A sensor mast stands on the robot's 4 mm steel deck sheet, which is too soft for it. Design the stiffener underneath.

Positions are from the machine's middle, x right, y forward. Cross walls stand at y −439 and −216. The deck's side wall is at x −226 inside, with a 5 mm inside bend.

The mast has two feet. The lifting rod's is at (−122, −400), with M6 screws 27 mm out each way; a shaft with a clip 19 mm across passes its centre. The column's is at (−194, −363), with M6 screws at ±15 in x and ±36 in y, and a 6 mm cable through its centre.

A sideways 100 N on the raised head, 1.17 m up, must not make the mast sway visibly. The lift pushes with 800 N at most. Sixty a year.

The head's side load is 100 × 1.17 = 117 N m at the deck. A patch under the feet alone would still hang on thin sheet, so the pad reaches from one cross wall to the other, 223 mm, and is welded to both.

It is 6 mm S235, laser cut. Even unbonded, it has (6/4)³ = 3.4 times the bending stiffness of the deck sheet above it. In x it runs from −219 to −80: 2 mm short of the deck's bend on the left, and 15 mm past the rod's last screws on the right.

Eight 6.6 mm holes take the M6 screws. A 24 mm hole clears the shaft's clip by 2.5 mm all round, and a 16 mm hole passes the cable. Whether the sway is small enough needs a pull test.

CAD program (CadQuery, mm):

```python
"""Mast pad."""

import cadquery as cq

CLEAR = {3: 3.4, 4: 4.5, 5: 5.5, 6: 6.6, 8: 9, 10: 11, 12: 13.5}
SHEET = 4
REAR_WALL_Y = -443
RIB_Y = -216
DECK_WAYS = (24, 16)
COLUMN_AT = (-194, -363)
FOOT_SCREWS = [(a * 15, b * 36) for a in (-1, 1) for b in (-1, 1)]
COLUMN_CABLE = (0, 0)
PAD_SPAN, PAD_T = (-219, -80), 6
PUSH_ROD_AT = (-122, -400)
ROD_SCREW = 27
ROD_SCREWS = [(a * ROD_SCREW, b * ROD_SCREW) for a in (-1, 1) for b in (-1, 1)]


def moved(points, by):
    return [(x + by[0], y + by[1]) for x, y in points]


MAST_HOLES = [(moved(ROD_SCREWS, PUSH_ROD_AT) + moved(FOOT_SCREWS, COLUMN_AT), CLEAR[6]), ([PUSH_ROD_AT], DECK_WAYS[0]), (moved([COLUMN_CABLE], COLUMN_AT), DECK_WAYS[1])]


def make_mast_pad():  # bridges from the rear wall to the rib under both feet of the mast
    rear, (left, right) = REAR_WALL_Y + SHEET, PAD_SPAN
    pad = (
        cq.Workplane("XY", origin=(left, rear, 0))
        .box(right - left, RIB_Y - rear, PAD_T, centered=False)
        .edges("|Z")
        .fillet(4)
    )
    for points, d in MAST_HOLES:
        pad = pad.cut(cq.Workplane("XY").pushPoints(points).circle(d / 2).extrude(PAD_T))
    return pad


result = make_mast_pad()
```
